Three thin side panels stand end to end along a machine, in a gap 3940 mm long between two cabinets. Their top edge is floppy. Design one member that runs along the outside and stiffens it.

Take the middle of the gap as the datum. The panels and their brackets offer M4 threads at 0, ±500, ±814, ±1814 and ±1945 mm, all 15 mm below the panels' top edge. Brackets hold the edge to the frame only at ±1945 and, through the panel's 2 mm sheet, at 0: there a bracket 40 mm wide backs the sheet from 58 mm below the thread downward, and its screw sits 98 mm below the thread. Somebody leaning on it with 200 N anywhere between them must not push it in by more than 6 mm, since cables travel close behind.

Level with the panels' top edge, the member also needs a flat 22 mm wide for a self-adhesive brush strip. It may stand out 35 mm at most. One per machine, 300 a year.

A closed section is stiff in little width, so I take 30 x 30 x 2 square tube in S235, sawn to 3936 mm. That leaves 2 mm at each end of the gap. A corner radius of 4 leaves exactly the 22 mm flat that the brush needs. EN 10219 lets this tube's corners run from 3.2 to 4.8, which could leave only 20.4, so the order must limit them to 4.

The tube works as a beam over two spans of 1945 mm. With 200 N in the middle of one span it bends about 4 mm (0.015 x 200 x 1945³ / EI, with I = 27,200 mm⁴) on firm supports. The middle one gives, as the panel's sheet bends over its bracket. Even a strip of sheet only 40 mm wide would give 2.5 mm under its 126 N, which adds 1.7 mm at the load. That makes 5.6 mm, still within 6, and the sheet beside the strip helps. The stress in the tube is near 47 MPa.

The nine screws shouldn't squeeze the tube flat. So the inner wall has 4.5 mm holes, on which the heads bear, and the outer wall has 9 mm holes opposite, through which a 7.6 mm button head and its key pass. All lie at mid-height, 15 below the top, to meet the threads. Sawing and drilling are the only operations before painting.

The part in build123d (millimetres):

```python
"""Side rail."""

from build123d import *

X, Y, Z = Vector(1, 0, 0), Vector(0, 1, 0), Vector(0, 0, 1)
CLEAR = {3: 3.4, 4: 4.5, 5: 5.5, 6: 6.6, 8: 9, 10: 11}  # ISO 273, medium
SHEET = 2
LENGTH = 4610
CABINET_DEPTH = 335
BED_LENGTH, BED_Y = LENGTH - 2 * CABINET_DEPTH, LENGTH / 2
PANEL_PITCH = 1314
PANELS_Y = [BED_Y + k * PANEL_PITCH for k in (-1, 0, 1)]
SIDE_RAIL, SIDE_RAIL_L, SIDE_RAIL_SCREWS, SIDE_RAIL_ACCESS = 30, BED_LENGTH - 4, (-500, 500), 9  # stiffens the right panels' top edge
TIES_Y = [BED_Y + k * (BED_LENGTH / 2 - 25) for k in (-1, 0, 1)]


def along(point, way):
    """A place at a point, with its z along way."""
    return Plane(Vector(point), z_dir=Vector(way)).location


def bosses(points, way, d, length, mode=Mode.ADD):
    with Locations(*[along(p, way) for p in points]):
        Cylinder(d / 2, length, align=(Align.CENTER, Align.CENTER, Align.MIN), mode=mode)


def holes(points, way, d, depth):
    bosses(points, way, d, depth, Mode.SUBTRACT)


def prism(face, axis, start, end, mode=Mode.ADD):
    """Extrudes a sketch along an axis; its coordinates are the other two, in the order x, y, z."""
    plane, way = {"x": (Plane.YZ, X), "y": (Plane.XZ, Y), "z": (Plane.XY, Z)}[axis]
    extrude(Pos(way * start) * plane.location * face, amount=end - start, dir=way, mode=mode)


def box_section(w, h, wall, r):
    with BuildSketch(mode=Mode.PRIVATE) as section:
        RectangleRounded(w, h, r)
        RectangleRounded(w - 2 * wall, h - 2 * wall, r - wall, mode=Mode.SUBTRACT)
    return section.sketch


def side_rail_screws():
    return [y + v for y in PANELS_Y for v in SIDE_RAIL_SCREWS]


with BuildPart() as rail:
    prism(box_section(SIDE_RAIL, SIDE_RAIL, SHEET, 2 * SHEET), "y", -SIDE_RAIL_L / 2, SIDE_RAIL_L / 2)
    for s, d in ((-1, CLEAR[4]), (1, SIDE_RAIL_ACCESS)):  # the screws pass the outer wall, and bear on the inner one
        holes([(s * SIDE_RAIL / 2, y - BED_Y, 0) for y in side_rail_screws() + TIES_Y], X * -s, d, SHEET)

result = rail.part
```
